Rain and spilt drinks run down the flat panel between a litter bin's wet middle and its electronics. The panel ends 2 mm below the rim of the drip tray, but outside it, so the water would miss. Design what leads it into the tray.

Distances are from the panel's wet face, heights from the tray's rim. The tray's end wall stands 4 to 5 mm from the face. To come out, the tray is lifted 60 mm and then slid sideways along the panel. The bin's cradle begins at 14 mm and the bin at 17 mm, and neither should be wetted. The panel is 460 mm wide. The lowest screw heads on its face begin at 96 mm. No new leak into the electronics is allowed.

Two machine ends, ten machines a year: 20 pieces.

The water has to fall between 5 and 14 mm from the panel. A lip that slopes down at 45 degrees and reaches 10 mm out drops it about midway.

I fold it from 1 mm stainless sheet, cut by laser. Above the bend a flat strip, 12 mm high, is bonded to the panel, so no screw hole goes through to the electronics. The bend lies 81 mm above the tray's rim, which leaves the strip's top 3 mm below the lowest screw heads. The lip's edge is then 71 mm above the rim, so the lifted tray passes 11 mm under it. The piece is 460 mm long, the panel's full width, so nothing runs past its ends. Stainless steel needs no coating against drinks and salt air.

The part in CadQuery (millimetres):

```python
"""Drip edge. Bonded to a bulkhead (the panel); what runs down it drops inside the tray's end.

Drawn in the machine's coordinates: the panel's wet face is x = 418, the tray's rim is z = 395, and the tray lies towards -x.
"""

import cadquery as cq

SKIN_T = 2
FRAME_Y = 215
PROFILE = 30
POST_X = 435
BULKHEAD_X = POST_X - PROFILE / 2
POST_FACE = FRAME_Y + PROFILE / 2
TRAY_T = 1
DRIP_EDGE_Z, DRIP_EDGE_REACH = 476, 10


def sheet_section(points, t, r):
    """A folded sheet seen on edge. One face runs through the points, the metal lies to their left, r is the inside radius."""
    points = [cq.Vector(*p) for p in points]
    lefts = [cq.Vector(a.y - b.y, b.x - a.x).normalized() for a, b in zip(points, points[1:])]
    pairs = list(zip([lefts[0], *lefts], [*lefts, lefts[-1]]))
    far = [p + (a + b) * (t / (1 + a.dot(b))) for p, (a, b) in zip(points, pairs)]
    section = cq.Sketch().polygon([*points, *far[::-1], points[0]])
    for p, q, (a, b) in list(zip(points, far, pairs))[1:-1]:
        inner, outer = (q, p) if a.cross(b).z > 0 else (p, q)
        section.vertices(cq.selectors.NearestToPointSelector(inner.toTuple())).fillet(r).reset()
        section.vertices(cq.selectors.NearestToPointSelector(outer.toTuple())).fillet(r + t).reset()
    return section


x = BULKHEAD_X - SKIN_T
result = (
    cq.Workplane("XZ")
    .placeSketch(
        sheet_section(
            [(x - DRIP_EDGE_REACH, DRIP_EDGE_Z - DRIP_EDGE_REACH), (x, DRIP_EDGE_Z), (x, DRIP_EDGE_Z + 12)],
            TRAY_T,
            TRAY_T,
        )
    )
    .extrude(POST_FACE, both=True)
)
```
